- Drives a T5 timing belt from a servo motor's shaft, in both directions.
- Datum: the shaft's shoulder and axis.
- Shaft: 18.99 mm, 31.5 mm long from the shoulder, which is only 0.3 mm high.
- Key: 6 mm wide, from 6.5 to 28.5 mm, its top 12 mm from the axis.
- Belt: 16 mm wide, middle 22 mm from the shoulder, 22 teeth. The other pulley guides it.
- Torque 2.4 N m rated, 7.1 N m peak; radial load 392 N; up to 4,500 rpm.
- Must come off with hand tools, without touching the thread in the shaft's tip.
- Oil mist. 20,000 a year.

Twenty-two teeth at 5 mm pitch put the pitch circle at 35.01 mm, and the T5 profile sets the outside at 34.2 mm. I turn the blank from brass bar and hob the grooves. Brass cuts with little burr and needs no plating against rust, which would build up in grooves 1.95 mm deep.

The toothed part is 18 mm wide, 1 mm over the belt on either side, with no flanges. The 13 mm left toward the motor becomes a hub. At 30 mm it lies just under the 30.3 mm root circle, so the hob runs out over it freely.

The hub takes two set screws 9 mm from the shoulder: M2.5 on the key, and M4 on the shaft at 90° to it. Peak torque loads the key's side with 7.1/0.0095 = 750 N, about 21 MPa on the brass. The bore's inner edge is broken by only 0.15 mm, so that some of the low shoulder is left to stop on.

The part in CadQuery (millimetres):

```python
"""Pulley. The keyway faces +x."""

import math
import cadquery as cq

LEAD_IN = 0.4
KEY = (6, 6, 22)
TEETH = 22
PULLEY_D = 34.2
PULLEY_W = 18
FLANK_ANGLE = 25
GROOVE_W = 3.32
GROOVE_DEPTH = 1.95
GROOVE_ROOT_R = 0.4
GROOVE_TIP_R = 0.6
HUB_D = 30
HUB_L = 13
PULLEY_BORE = 19
HUB_KEYWAY = 2.8
BORE_EDGE = 0.15  # the hub stops on a low shoulder
SET_SCREW_AT = 9
SET_SCREWS = {"Key screw": (0, 2.5, 3), "Pulley screw": (90, 4, 5)}  # angle from the key, thread, length


def slope(angle):
    return math.tan(math.radians(angle))


def pulley_teeth():
    """The toothed outline; one groove faces +x."""
    tip, root = PULLEY_D / 2, PULLEY_D / 2 - GROOVE_DEPTH
    mouth = math.sqrt(tip**2 - (GROOVE_W / 2) ** 2)
    flank = [(x, GROOVE_W / 2 + (x - mouth) * slope(FLANK_ANGLE)) for x in (root, tip + LEAD_IN)]
    groove = [(x, -y) for x, y in flank] + flank[::-1]
    return (
        cq.Sketch()
        .circle(tip)
        .parray(0, 0, 360, TEETH)
        .polygon(groove + groove[:1], mode="s")
        .reset()
        .vertices()
        .filter(lambda v: math.hypot(v.X, v.Y) > tip - 0.01)
        .fillet(GROOVE_TIP_R)
        .reset()
        .vertices()
        .filter(lambda v: math.hypot(v.X, v.Y) < root + 0.1)
        .fillet(GROOVE_ROOT_R)
        .reset()
    )


bore, hub, tip, end, c = PULLEY_BORE / 2, HUB_D / 2, PULLEY_D / 2, HUB_L + PULLEY_W, LEAD_IN
pulley = (
    cq.Workplane("XZ")
    .polyline([(bore + BORE_EDGE, 0), (hub - c, 0), (hub, c), (hub, HUB_L), (tip - c, HUB_L), (tip, HUB_L + c), (tip, end - c), (tip - c, end),
               (bore + c, end), (bore, end - c), (bore, BORE_EDGE)])
    .close()
    .revolve(360, (0, 0, 0), (0, 1, 0))
)

teeth = cq.Workplane("XY", origin=(0, 0, HUB_L)).placeSketch(pulley_teeth()).extrude(PULLEY_W)
grooves = cq.Workplane("XY", origin=(0, 0, HUB_L)).circle(tip + 1).extrude(PULLEY_W).cut(teeth)
pulley = pulley.cut(grooves)

keyway = cq.Workplane("XY").box(bore + HUB_KEYWAY, KEY[0], end, centered=(False, True, False))
pulley = pulley.cut(keyway)

for angle, d, _ in SET_SCREWS.values():
    screw = cq.Workplane("YZ", origin=(0, 0, SET_SCREW_AT)).circle(d / 2).extrude(HUB_D)
    pulley = pulley.cut(screw.rotate((0, 0, 0), (0, 0, 1), angle))

result = pulley
```
